Main body of a hand-worked four-jaw lathe chuck. Datum: front face and axis.
- Spindle nose D1-6 (ISO 702-2) at the back: taper 106.375 mm, 7.125° a side, 14 mm long; flange 181 mm; six M16 x 1.5 studs on a 133.4 mm circle, each kept by an M8 cap screw 16 mm to its side.
- Four jaws at 90°, 31.92 mm wide, reaching 32 mm deep. Side grooves lie 7 to 19 mm deep, with floors 21.4 mm apart.
- Under each jaw, a 31.9 mm screw, axis 40 mm deep, radius 45 to 145.
- At radius 106, a thrust plug from the back up to each screw: 30 mm, with a 40 mm head 9.5 mm high, held by two M6 screws 21 mm to either side.
- Loads: 29 kN radially at a plug; 32 kN up and down on a jaw's guides.
- Also: 65 mm bar through, 14 mm T-bolts on the face, M12 lifting eye, 1,000 rpm, coolant.
- At most 105 mm thick, 380 mm across and 35 kg. 1,200 a year, at low cost.

Low cost and a bulky shape with hollows point to a sand casting in grey iron GJL-300, which also slides well against hardened jaws. It is stress-relieved before finishing, then ground on taper, seat and face.

I make it 300 mm across and 88 mm thick, with a 75 mm bore. That leaves 32 mm of iron behind the screw bores for the studs and plugs. The jaw guides are ribs 5 mm deep and 12 mm high. At the peak of about 950 N per mm, bending at the root is 950 x 2.5 / 24 = 99 MPa. Their outer ends have 30° lead-ins for the jaws.

Six rear pockets, 48 mm deep with 2° draft, bring the mass to about 30 kg. A 26 mm web between two of them holds the M12 thread, and a twin opposite balances it. Rings on the face help to set the jaws by eye.

The iron around the plug holes is the weak spot: full load only when mounted, and to be tested.

CAD program (CadQuery, mm):

```python
"""Body."""

import cadquery as cq
from math import cos, radians, sin, tan

body_d, body_t, bore_d = 300, 88, 75
rim_chamfer, bore_chamfer = 2.5, 2
ring_radii, ring_w, ring_depth = (59, 81.5, 104, 126.5), 2, 1
badge_r, badge_angle, badge_d, badge_depth, dimple_d, dimple_angle = 125.5, -70, 28, 1.5, 6, 120
way_angles, way_w, waist_w, foot_room = (45, 135, 225, 315), 32, 22, 33
rib_top, rib_bottom, way_floor, way_edge = -7, -19, -32.5, 1
lead_w, lead_depth, lead_angle, lead_levels = 3.5, 2.5, 30, (rib_top + 0.5, rib_bottom - 0.5)  # lead-ins on the ribs' ends
tee_r = 105
tee_w, tee_head_w, tee_head_h, tee_depth = 14, 24, 10, 23  # T-slot 14, ISO 299
pocket_radii, pocket_rib, pocket_depth, pocket_corner, pocket_fillet, draft = (97, 135), 70, 48, 10, 6, 2
eye_d, eye_pitch, eye_z, eye_seat_d, eye_seat_depth, eye_tap_depth, eye_drill_depth = 12, 1.75, -40, 31, 1, 25, 30
eye_web = 26  # a cast web takes the thread, and its twin opposite keeps the balance
taper_d, taper_angle, taper_depth, taper_chamfer = 106.375, 7.125, 17, 0.8
studs, stud_circle, stud_start = 6, 133.4, 30
stud_thread = 16
stud_pitch = 1.5
stud_seat_d, seat_depth, stud_tap_depth, stud_drill_depth = 22.5, 9, 29.5, 32
lock_d = 8
lock_pitch = 1.25
lock_offset, lock_seat_d, lock_tap_depth, lock_drill_depth = 16, 14, 23, 26
thread_d = 32
screw_z = -40
fork_r = 106  # the forks are the thrust plugs
fork_d = 30
fork_head_d = 40
fork_head_depth = 10
fork_hole_depth = body_t + screw_z
keep_d = 6
keep_pitch = 1
keep_span = 42
keep_seat_d, keep_seat_depth, keep_clear_d, keep_tap_depth, keep_drill_depth = 11, 7, 6.6, 21, 24


def taper_r(depth):
    return taper_d / 2 - depth * tan(radians(taper_angle))


def turned(x, y, angle):
    """The point (x, y), turned about the body's axis."""
    a = radians(angle)
    return x * cos(a) - y * sin(a), x * sin(a) + y * cos(a)


def stud_places(offset=0):
    """Each stud's place; its lock screw lies at an offset across the radius."""
    return [turned(stud_circle / 2, offset, stud_start + 360 / studs * k) for k in range(studs)]


def keep_places():
    """The forks' lock screws, one on each side of each way."""
    return [turned(fork_r, side * keep_span / 2, angle) for angle in way_angles for side in (-1, 1)]


def rear_pockets():
    """The cast pockets between the jaw ways."""
    plan = cq.Sketch().circle(pocket_radii[1]).circle(pocket_radii[0], mode="s")
    for angle in way_angles[:2]:
        plan = plan.rect(body_d, pocket_rib, angle, mode="s")
    plan = plan.rect(body_d, eye_web, mode="s").reset().vertices().fillet(pocket_corner).reset()
    return (
        cq.Workplane("XY", origin=(0, 0, -body_t))
        .placeSketch(plan)
        .extrude(pocket_depth, taper=draft)
        .faces(">Z")
        .edges()
        .fillet(pocket_fillet)
    )


rim, bore, back = body_d / 2, bore_d / 2, -body_t
body = (
    cq.Workplane("XZ")
    .polyline([
        (bore, -bore_chamfer), (bore, back + taper_depth), (taper_r(taper_depth), back + taper_depth),
        (taper_r(taper_chamfer), back + taper_chamfer), (taper_r(0) + taper_chamfer, back),
        (rim - rim_chamfer, back), (rim, back + rim_chamfer),
        (rim, -rim_chamfer), (rim - rim_chamfer, 0), (bore + bore_chamfer, 0),
    ])
    .close()
    .revolve(360, (0, 0, 0), (0, 1, 0))
)
for r in ring_radii:
    body = body.cut(cq.Workplane("XY").circle(r + ring_w / 2).circle(r - ring_w / 2).extrude(-ring_depth))
body = body.cut(rear_pockets())

# Jaw ways with their ribs, over the screw bores
way_side = [
    (way_w / 2 + way_edge, 0), (way_w / 2, -way_edge), (way_w / 2, rib_top),
    (waist_w / 2, rib_top), (waist_w / 2, rib_bottom),
    (foot_room / 2, rib_bottom), (foot_room / 2, way_floor),
]
way = (
    cq.Workplane("YZ")
    .polyline(way_side + [(-y, z) for y, z in reversed(way_side)])
    .close()
    .extrude(body_d, both=True)
    .union(cq.Workplane("YZ", origin=(0, 0, screw_z)).circle(thread_d / 2).extrude(body_d, both=True))
)
for angle in way_angles[:2]:
    body = body.cut(way.rotate((0, 0, 0), (0, 0, 1), angle))
leads = (
    cq.Workplane("YZ", origin=(-rim, 0, 0))
    .pushPoints([(0, z) for z in lead_levels])
    .slot2D(way_w, lead_w)
    .extrude(lead_depth, taper=lead_angle)
)
for angle in way_angles:
    body = body.cut(leads.rotate((0, 0, 0), (0, 0, 1), angle))

# T-slots
for width, height in ((tee_w, tee_depth), (tee_head_w, tee_head_h)):
    body = body.cut(
        cq.Workplane("XY", origin=(0, 0, -tee_depth))
        .polarArray(rim, 0, 360, 4)
        .slot2D(2 * (rim - tee_r) + width, width)
        .extrude(height)
    )

# Badge seat with its dimple
badge = (
    cq.Workplane("XZ")
    .polyline([
        (0, 0), (badge_d / 2, 0), (badge_d / 2, -badge_depth), (dimple_d / 2, -badge_depth),
        (0, -badge_depth - dimple_d / 2 / tan(radians(dimple_angle / 2))),
    ])
    .close()
    .revolve(360, (0, 0, 0), (0, 1, 0))
)
body = body.cut(badge.translate((badge_r, 0, 0)).rotate((0, 0, 0), (0, 0, 1), badge_angle))

# Thread for the lifting eye, with a seat for its collar
eye = cq.Workplane("YZ", origin=(-rim, 0, eye_z))
body = (
    body.cut(eye.circle(eye_seat_d / 2).extrude(eye_seat_depth, both=True))
    .cut(eye.circle(eye_d / 2).extrude(eye_tap_depth))
    .cut(eye.circle(round(eye_d - eye_pitch, 1) / 2).extrude(eye_drill_depth))
)

# From the back: holes for the forks, the studs and their lock screws
fork_places = [turned(fork_r, 0, angle) for angle in way_angles]
for places, diameter, depth in (
    (fork_places, fork_head_d, fork_head_depth),
    (fork_places, fork_d, fork_hole_depth),
    (keep_places(), keep_seat_d, keep_seat_depth),
    (keep_places(), keep_clear_d, fork_head_depth),
    (keep_places(), keep_d, keep_tap_depth),
    (keep_places(), keep_d - keep_pitch, keep_drill_depth),
    (stud_places(), stud_seat_d, seat_depth),
    (stud_places(), stud_thread, stud_tap_depth),
    (stud_places(), stud_thread - stud_pitch, stud_drill_depth),
    (stud_places(lock_offset), lock_seat_d, seat_depth),
    (stud_places(lock_offset), lock_d, lock_tap_depth),
    (stud_places(lock_offset), round(lock_d - lock_pitch, 1), lock_drill_depth),
):
    body = body.cut(
        cq.Workplane("XY", origin=(0, 0, back)).pushPoints(places).circle(diameter / 2).extrude(depth)
    )

result = body
```
